Two sliding contacts on a coating machine carry current from fixed stands up to a revolving table, and both use this spring. One passes the 5 A bias, the other earths the table. The table turns at 10 rpm, either way.

Each stand has a flat top, 24 mm along the direction of travel and 14 mm deep, 14 mm below its track, with two M3 threads 10 mm apart on the long centre line. The bought contact tips are 8 mm across and 8 mm high, on a 4 mm long M3 stud with a nut below. Each tip should press upward with about 3.5 N. The tighter track is a ring with bare metal only between radii 83 and 94.5 mm, and its stand is centred 80.5 mm from the axis. Contact mustn't break if one tip bounces. High vacuum, below 100 C, four springs a year.

Two tips on one strip give the redundancy, and a symmetrical strip behaves alike in both directions. I use phosphor bronze in spring temper, since it conducts and springs without oil: 0.5 mm thick, 8 mm wide, laser cut and bent.

The middle 24 mm lies on the stand. Each arm rises 5.5 mm at 15 degrees and ends in a level pad of 10 mm for its tip. With the 0.5 mm strip and the 8 mm tip, that fills the 14 mm to the track. The tips stand 38 mm from the middle, so on the ring they run at a radius of √(80.5² + 38²) = 89 mm, inside the bare band.

The shape is the fitted one. With 26 mm of lever an arm gives about 1.6 N/mm, so it is set 2.2 mm higher before fitting to press with 3.5 N. That puts about 270 MPa in the strip at the stand's edge.

The model, in build123d:

```python
"""Brush spring. Two nearly level arms, each with a tip of its own, press with 3.5 N whichever way the table turns.

The origin is at one end of the strip, on the underside of the tip's pad; the stand's top is at z = -5.5, and its middle at x = 42.9."""

import math
from build123d import *

BRUSH_STAND = (24, 14)
BRUSH_PITCH = 10
BRUSH_T = 0.5
BRUSH_W = 8
BRUSH_ANGLE = 15
BRUSH_RISE = 5.5
BRUSH_END = 10
CLEAR = {2: 2.4, 3: 3.4, 4: 4.5, 5: 5.5, 6: 6.6, 8: 9, 12: 13}
HIGH = (Align.CENTER, Align.CENTER, Align.MAX)
BRUSH_SCREWS = [(BRUSH_PITCH / 2, 0), (-BRUSH_PITCH / 2, 0)]


def holes(plane, points, d, depth, lead=0):
    """Holes from the plane inward, with a lead-in chamfer."""
    with Locations(plane), Locations(*points):
        Cylinder(d / 2, depth, align=HIGH, mode=Mode.SUBTRACT)
        if lead:
            Cone(d / 2, d / 2 + lead, lead, align=HIGH, mode=Mode.SUBTRACT)


def ramp(rise, angle, t):
    """The flat length between two opposite bends, of inner radius 2 t, that offsets a strip by rise."""
    return (rise - 5 * t * (1 - math.cos(math.radians(angle)))) / math.sin(math.radians(angle))


def legs_of(strip):
    """A strip is (thickness, inner radius, flat lengths, angles between them); it starts on z = 0 along +X. Gives each flat's underside, from its start."""
    t, radius, lengths, angles = strip
    at, planes = Location(), []
    for length, angle in zip(lengths, (*angles, 0)):
        planes.append(Plane(at))
        centre = radius + t if angle > 0 else -radius
        at = at * Pos(length, 0, centre) * Rot(0, -angle, 0) * Pos(0, 0, -centre)
    return planes


def fold(strip, width):
    """Adds the flats and bends of a strip, centred on y = 0."""
    t, radius, lengths, angles = strip
    for plane, length, angle in zip(legs_of(strip), lengths, (*angles, 0)):
        with Locations(plane):
            Box(length, width, t, align=(Align.MIN, Align.CENTER, Align.MIN))
        if angle:
            end = Face.make_rect(width, t, Plane(plane.from_local_coords((length, 0, t / 2)), plane.y_dir, plane.x_dir))
            centre = plane.from_local_coords((length, 0, radius + t if angle > 0 else -radius))
            revolve(end, Axis(centre, plane.y_dir * (-1 if angle > 0 else 1)), abs(angle))


BRUSH_ARM = ramp(BRUSH_RISE, BRUSH_ANGLE, BRUSH_T)
BRUSH = (BRUSH_T, 2 * BRUSH_T, (BRUSH_END, BRUSH_ARM, BRUSH_STAND[0], BRUSH_ARM, BRUSH_END), (-BRUSH_ANGLE, BRUSH_ANGLE, BRUSH_ANGLE, -BRUSH_ANGLE))

first, _, root, _, last = (leg.offset(BRUSH_T) for leg in legs_of(BRUSH))
with BuildPart() as brush:
    fold(BRUSH, BRUSH_W)
    holes(root, [(BRUSH_STAND[0] / 2 + x, y) for x, y in BRUSH_SCREWS], CLEAR[3], BRUSH_T)
    for end in (first, last):
        holes(end, [(BRUSH_END / 2, 0)], CLEAR[3], BRUSH_T)

result = brush.part
```
